The cup of a strain wave reducer is screwed to its output hub by the floor. Something has to spread the screws' load on the cup's boss, and also centre the cup on the hub: the reducer allows 0.03 between its axes in all.

Heights count up from the boss's top face. The boss is 32 across and 4.3 thick, with a 16 bore and eight M3 clearance holes on 24. Below it lies a friction shim, 0.15 thick, and then the hub, with a 16 H7 bore chamfered by 0.5 and M3 threads 10.5 deep. The screws are M3 × 16, class 12.9.

The joint passes 80 N m at peak, by friction alone. A turning screw head on the motor shaft comes down to 13.8. The space is greased and closed. One goes into each of eight actuators a rover: 16 a year.

One turned piece does both jobs: a disc that presses and a pilot that centres. It is turned from 303 stainless bar, parted off, faced in a collet, and drilled.

The disc is 32 across, like the boss, and 3 thick, with eight 3.4 holes. The screws then keep 16 − 3 − 4.3 − 0.15 = 8.5 mm of thread in the hub. Their heads end at 6, far below the motor's screw.

The pilot is 15.995 across and 8 long. It passes the boss and the shim and enters the hub by 3.5 mm, so cup and hub sit on the same cylinder. The screws have play in their holes and can't pull the cup aside.

Friction has to carry 80 / 0.012 = 6.7 kN at the screw circle. An even pressure over the whole boss lets the shim do that.

The pilot has an undercut right below the disc, 1 wide and 0.3 deep, so that the disc lies flat. A turning tool leaves a radius of about 0.2 in that corner. Without the undercut the edge of the cup's bore, which has no chamfer and only 0.0025 of play a side, would ride on it and hold the disc 0.17 off the boss. 3.3 mm of pilot still guides the boss.

The part in CadQuery (millimetres):

```python
"""Flexspline clamp."""

import cadquery as cq

CLEAR = {3: 3.4, 4: 4.5, 5: 5.5, 6: 6.6}
EDGE = 0.5  # lead-in chamfer

CUP_BOSS = 32
CUP_BORE = 16
CUP_PCD = 24
CLAMP_T = 3
CLAMP_PILOT_L = 8
CLAMP_PILOT_D = CUP_BORE - 0.005
UNDERCUT_W = 1
UNDERCUT_R = CLAMP_PILOT_D / 2 - 0.3  # keeps the tool's corner radius clear of the cup's bore

# flange
clamp = (
    cq.Workplane("XY")
    .circle(CUP_BOSS / 2)
    .extrude(CLAMP_T)
    .faces(">Z").edges().chamfer(0.3)
    .faces("<Z").edges().chamfer(EDGE)
)

# undercut and pilot
clamp = (
    clamp.faces("<Z").workplane()
    .circle(UNDERCUT_R)
    .extrude(UNDERCUT_W)
    .faces("<Z").workplane()
    .circle(CLAMP_PILOT_D / 2)
    .extrude(CLAMP_PILOT_L - UNDERCUT_W)
    .faces("<Z").edges().chamfer(EDGE)
)

# bore, chamfered at both ends
clamp = (
    clamp.faces(">Z").workplane()
    .hole(8)
    .faces("<Z or >Z").edges(cq.selectors.RadiusNthSelector(0)).chamfer(0.3)
)

# bolt circle
clamp = (
    clamp.faces(">Z").workplane()
    .polarArray(CUP_PCD / 2, 0, 360, 8)
    .hole(CLEAR[3], CLAMP_T)
)

result = clamp
```
